This part joins a spectrophotometer's tilting screen to a rail that moves sideways on a 45° slope. The rail, 149 mm long, 17 mm wide and 11 mm high, is fixed under a flat seat by M4 screws 45.5 mm either side of the middle, which stand 5 mm out of it, and the 50 mm block on which it runs must be stopped 49.8 mm each way. Directly over the rail and 26 mm above the seat lies the tilt axis, with two hinges of 0.25 N m whose 8 mm hexagon shafts end from 65 to 79 mm either side of the middle and must be held so that mid-travel, where a corner of each hexagon points square to the screen, leaves the screen 11.5° back from upright; a hinge cover of 9.5 mm radius and 127 mm length turns between them, surfaces are wiped with 70% ethanol, and we need 3,000 a year.

A bar with a cheek at each end links rail and hinges. It is moulded in PC-ABS, parted at the rail's seat, so the seat, bar, cheeks and stops come out of one tool.

The cheeks stand 130 mm apart, 1.5 mm clear of the hinge cover at each end. Each has a hexagonal socket, 8.15 mm across flats at its inner end and widening outward by 0.6° a side, so a slide can draw it. The hexagon carries the torque and adhesive takes up the play. Over 14 mm of grip the mean pressure is about 250/(6 × 1.5 × 2.3 × 14) = 0.9 MPa.

The bar's top is 15 mm below the axis, which leaves 5.5 mm under the cover. The bar is hollowed from above to 2.5 mm walls, with bosses for heat-set M4 inserts, and the cheeks are cored from their ends.

Below the seat, two end blocks 149.6 mm apart enclose the rail and stop the block at (149.6 - 50)/2 = 49.8 mm.

The model, in CadQuery:

```python
"""Carriage. x runs across, y down the slope and z square out of it.

The rail's seat lies at z = -24, the rail's middle at y = -27 and the tilt axis over it at z = 2.
"""

from math import cos, radians, sin, tan
import cadquery as cq

WALL = 2.5
DRAFT = 1.2
COVE = WALL / 2  # the radius in the mouldings' inside corners
INSERT_D = 5  # the hole for an M4 heat-set insert, whose knurl stands beyond it
PIN_DRAFT = 0.6
SLOPE = 45
RAIL_W = 17
RAIL_H = 11
STOP_W = 5.5
TILT_Y, TILT_Z, SEAT_Z = -27, 2, -24
CARRIAGE_RAIL_HALF, CARRIAGE_RAIL_SCREW, CHEEK_X, BAR_TOP = 74.5, 45.5, 65, -13
LEAN, TILT, HINGE_HEX = 3, (-8, 25), 8
AXIS_OUT = 9
SHAFT_TURN = sum(TILT) / 2


def pad(w, h, z0, z1, at=(0, 0), r=0, draft=DRAFT, plane="XY"):
    """A rectangle with round corners, extruded from z0 to z1 and narrowing by the draft."""
    less = abs(z1 - z0) * tan(radians(draft))
    near = cq.Sketch().rect(w, h)
    far = cq.Sketch().rect(w - 2 * less, h - 2 * less)
    if r:
        near = near.vertices().fillet(r)
        far = far.vertices().fillet(r - less)
    return (
        cq.Workplane(plane)
        .workplane(offset=z0)
        .center(*at)
        .placeSketch(near, far.moved(cq.Location(cq.Vector(0, 0, z1 - z0))))
        .loft(ruled=True)
    )


def pins(spots, d, z0, z1, draft):
    """A round boss or hole at each spot, d across at z0."""
    return cq.Workplane("XY", origin=(0, 0, z0)).pushPoints(spots).circle(d / 2).extrude(z1 - z0, taper=draft)


def hexagon(af, length, plane, draft):
    """A hexagon, af across its flats at the plane and widening by the draft."""
    more = length * tan(radians(draft))
    return (
        cq.Workplane(plane)
        .polygon(6, af, circumscribed=True)
        .workplane(offset=length)
        .polygon(6, af + 2 * more, circumscribed=True)
        .loft(ruled=True)
    )


end, wide = CARRIAGE_RAIL_HALF + 0.3 + STOP_W, RAIL_W + 0.6
screws = [(side * CARRIAGE_RAIL_SCREW, TILT_Y) for side in (-1, 1)]

# The block, rounded along its top
body = pad(2 * end, wide, SEAT_Z, TILT_Z + AXIS_OUT - 0.7, (0, TILT_Y), draft=0.8)
body = body.faces(">Z").edges("|X").fillet(AXIS_OUT - 0.8)

# The gap between the cheeks, with a cove at the foot of each
body = body.cut(pad(2 * CHEEK_X, 2 * wide, TILT_Z + AXIS_OUT, BAR_TOP, (0, TILT_Y), draft=0.8))
body = body.edges(
    cq.selectors.BoxSelector((-end, TILT_Y - 1, BAR_TOP - 0.01), (end, TILT_Y + 1, BAR_TOP + 0.01))
).fillet(COVE)

# The hollow in the bar
floor = SEAT_Z + WALL
body = body.cut(pad(2 * (CHEEK_X - WALL), wide - 2 * WALL, BAR_TOP, floor, (0, TILT_Y), 2, DRAFT))
body = body.edges(
    cq.selectors.BoxSelector((-end, TILT_Y - wide, floor - 0.01), (end, TILT_Y + wide, floor + 0.01))
).fillet(COVE)

# The screw bosses
body = body.union(pins(screws, INSERT_D + 4.4, floor, BAR_TOP - 4, DRAFT))
body = body.cut(pins(screws, INSERT_D, SEAT_Z, BAR_TOP - 4, PIN_DRAFT))

# The stops at the ends, and the notches in the cheeks
for side in (-1, 1):
    x = side * (end - STOP_W / 2)
    body = body.union(pad(STOP_W, wide, SEAT_Z, SEAT_Z - RAIL_H, (x, TILT_Y), draft=0.8))
    for y in (-3.9, 3.9):
        body = body.cut(pad(2.4, 6, SEAT_Z - RAIL_H, SEAT_Z - 1, (x, TILT_Y + y), draft=0.7))
    body = body.cut(
        pad(9.5, 3, TILT_Z + AXIS_OUT, TILT_Z - 1, (side * (CHEEK_X + 6), TILT_Y - wide / 2 - 0.3), draft=0.8)
    )

# For each cheek, the hinge's hexagon and the coring beneath it
turn = radians(SLOPE + LEAN + SHAFT_TURN)
for side in (-1, 1):
    shaft = cq.Plane(
        origin=(side * (CHEEK_X - 1), TILT_Y, TILT_Z),
        xDir=(0, cos(turn), sin(turn)),
        normal=(side, 0, 0),
    )
    body = body.cut(hexagon(HINGE_HEX + 0.15, end + 1 - (CHEEK_X - 1), shaft, PIN_DRAFT))
    body = body.cut(
        pad(12, 16, side * end, side * (CHEEK_X + WALL), (TILT_Y, SEAT_Z + WALL + 8), 2, DRAFT, "YZ")
    )

result = body
```
